The deck is the main piece of a palm-sized tracked rover. Everything else hangs on it. Places are in mm: x from the centre line, y rearward from the front standoffs.

- Controller standoffs, M3, at (-24.13, 52.07), (24.13, 50.8), (-19.05, 0) and (8.89, 0). Load 2 N.
- Two side plates, 3 mm thick, stand at |x| = 26 to 29. Each has a window 3.3 high at y = 0 to 17.8 and a second from y = 30.5, open to the rear. They go on from the side 8 mm further forward, then slide back. Each is then pulled rearward with 6 N, or up to 22 N if a track jams. The tracks pull at the wheels' axles, 10.2 (front) and 13 (rear) below the deck's mid-plane.
- The gearbox hangs under the rear standoffs and pushes forward on the deck at y = 76, |x| = 19 to 20.5, with up to 9 N a side.
- A cross plate, 3 mm thick, enters from below at y = -5.4 with a tab 10 wide.
- A support plate clips in from above at y = 27.3: two legs 5 wide at x = ±20, with barbs facing inward, 0.75 proud of the legs, of which 0.6 catches.
- Sensors on M3 screws at the front, adjustable sideways.
- Tracks begin at |x| = 35.
- 2,000 a year.

The neighbours need only holes, slots and edges, so a flat plate does the work. It is milled with a 2 mm cutter from 3 mm polycarbonate, which needs no mould and bears knocks on thin hooks. A laser is the wrong process: polycarbonate this thick chars and can catch fire.

The cutter leaves a radius of 1 mm in an inside corner. With that alone, the side plates would stop about 0.5 mm short of the throats' floors, and the other plates wouldn't enter their slots. So relief cuts of 1 mm radius clear each corner where a plate seats:

- In the support plate's slots they go into the long sides, because at the ends they would eat away the edge that the barbs catch on.
- In the cross plate's slot the front ones go into the ends, because in the long side they would leave only 0.4 mm to the sensor slots. The rear ones go into the long side, so 1.3 mm of each end still guides the tab.
- In the throats the inner one goes into the deck's side and the outer one into the floor, so the toe keeps its width. The side plate bears on the 1.3 mm of floor that stay flat. Even if it stands 0.3 mm outward and one throat takes all 22 N, the pressure is 22 / (1 × 3) = 7 MPa.
- Behind the front hooks they go into the deck's side, so the side plates lie flat as they go on.

Behind the rear hooks nothing seats, and the cutter's radius stays.

Each side has two hooks, 17.5 mm long, that pass through the side plate's windows. A throat 3.3 mm wide and 8 mm deep opens forward in each. When the side plate slides back, its edge enters the throat, and the 6 N pull keeps it there. The toe outside the throat is 3.2 mm wide. The hooks reach x = 32.5, clear of the tracks.

The gearbox pushes forward on the straight rear edge while the side plates push back, so the deck is squeezed. It also bends, because the tracks pull below it. At worst that is 2 × 22 N × 13 mm = 572 N mm. Across the support plate's slots and the rear throats' relief cuts the section is at least (52 - 2 × 6.05 - 2 × 1) × 3² / 6 = 57 mm³, so the stress is about 10 MPa. Polycarbonate yields at about 60 MPa, so the deck holds.

Slots for upright plates are 3.3 mm wide, because sheet thickness varies. The support plate's slots are 6.05 mm long, so its legs can spread while the barbs pass. Two front slots of 18 × 3.5 mm take sensor screws. Five spare holes and a small one at the nose complete the plate.

CAD program (build123d, mm):

```python
"""Deck."""

from build123d import *

SIDES = (1, -1)  # left, right
SHEET = 3
SLOT_PLAY = 0.3  # the sheet's thickness varies by up to 8%
CUTTER_R = 1  # the deck is milled; relief cuts of this radius clear the corners where plates seat
DECK_FRONT, DECK_REAR = -13.2, 76
DECK_HALF = 26  # between the side plates
DECK_CORNER_R = 5
HOOK_TIPS = (-8, 22.5)
HOOK_LENGTH, HOOK_REACH, HOOK_CHAMFER = 17.5, 32.5, 2.8
HOOK_SLIDE = 8  # a side plate slides back this far under the hooks
UNO_HOLES = ((-24.13, 52.07), (24.13, 50.8), (-19.05, 0), (8.89, 0))  # Arduino Uno mounting holes
SCREW_HOLE = 3.2
SPARE_HOLES = ((-15.5, 71.5, 3.2), (-9.5, 1, 3.2), (18, 1, 3.6), (-10, 17.3, 3.6), (10, 17.3, 3.6))  # x, y, diameter
ACCESSORY_SLOT_X, ACCESSORY_SLOT_Y, ACCESSORY_SLOT = 12.2, -10.1, (18, 3.5)
NOSE_HOLE_Y, NOSE_HOLE_D = -10.7, 2.2
SUPPORT_Y = 27.3
SUPPORT_TAB_X, SUPPORT_TAB_W = 20, 5
BARB = 0.6
CROSS_Y = -5.4
CROSS_TAB_W = 10


def mirrored(points):
    """Completes the half of an outline at +x."""
    return [*points, *((-x, y) for x, y in reversed(points))]


side_out = DECK_HALF + SHEET
toe_in = side_out + SLOT_PLAY
edge = [(DECK_HALF, DECK_FRONT)]
reliefs = [(DECK_HALF, HOOK_TIPS[0] + HOOK_LENGTH + CUTTER_R)]  # behind the front hook
for tip in HOOK_TIPS:
    throat, heel = tip + HOOK_SLIDE, tip + HOOK_LENGTH
    reliefs += [(DECK_HALF, throat - CUTTER_R), (toe_in - CUTTER_R, throat)]  # the toe keeps its width, the floor a flat seat
    edge += [(DECK_HALF, throat), (toe_in, throat), (toe_in, tip), (HOOK_REACH - HOOK_CHAMFER, tip)]
    edge += [(HOOK_REACH, tip + HOOK_CHAMFER), (HOOK_REACH, heel - (HOOK_REACH - side_out)), (side_out, heel)]
    edge += [(DECK_HALF, heel)] if tip == HOOK_TIPS[0] else [(side_out, DECK_REAR)]
with BuildPart() as deck:
    with BuildSketch() as plan:
        Polygon(*mirrored(edge), align=None)
        fillet(plan.vertices().group_by(Axis.Y)[-2], CUTTER_R)  # behind the rear hooks, where nothing seats
        fillet(plan.vertices().group_by(Axis.Y)[-1], DECK_CORNER_R)
        with Locations(*mirrored(reliefs)):
            Circle(CUTTER_R, mode=Mode.SUBTRACT)
        with Locations(*UNO_HOLES):
            Circle(SCREW_HOLE / 2, mode=Mode.SUBTRACT)
        for x, y, d in SPARE_HOLES:
            with Locations((x, y)):
                Circle(d / 2, mode=Mode.SUBTRACT)
        with Locations((0, NOSE_HOLE_Y)):
            Circle(NOSE_HOLE_D / 2, mode=Mode.SUBTRACT)
        with Locations(*((side * ACCESSORY_SLOT_X, ACCESSORY_SLOT_Y) for side in SIDES)):
            SlotOverall(*ACCESSORY_SLOT, mode=Mode.SUBTRACT)
        with Locations((0, CROSS_Y)):
            Rectangle(CROSS_TAB_W + SLOT_PLAY, SHEET + SLOT_PLAY, mode=Mode.SUBTRACT)
            # The front reliefs go into the slot's ends, clear of the accessory slots
            half_l, half_w = (CROSS_TAB_W + SLOT_PLAY) / 2, (SHEET + SLOT_PLAY) / 2
            with Locations(*mirrored([(half_l, CUTTER_R - half_w), (half_l - CUTTER_R, half_w)])):
                Circle(CUTTER_R, mode=Mode.SUBTRACT)
        # The support plate's legs spread while their barbs pass; a pull on its arch hooks them tighter.
        spread = BARB + SLOT_PLAY / 2
        with Locations(*((side * (SUPPORT_TAB_X + spread / 2), SUPPORT_Y) for side in SIDES)):
            Rectangle(SUPPORT_TAB_W + spread + SLOT_PLAY, SHEET + SLOT_PLAY, mode=Mode.SUBTRACT)
            # Reliefs in the long sides leave the end whole that the barbs catch on
            with GridLocations(SUPPORT_TAB_W + spread + SLOT_PLAY - 2 * CUTTER_R, SHEET + SLOT_PLAY, 2, 2):
                Circle(CUTTER_R, mode=Mode.SUBTRACT)
    extrude(amount=SHEET)

result = deck.part
```
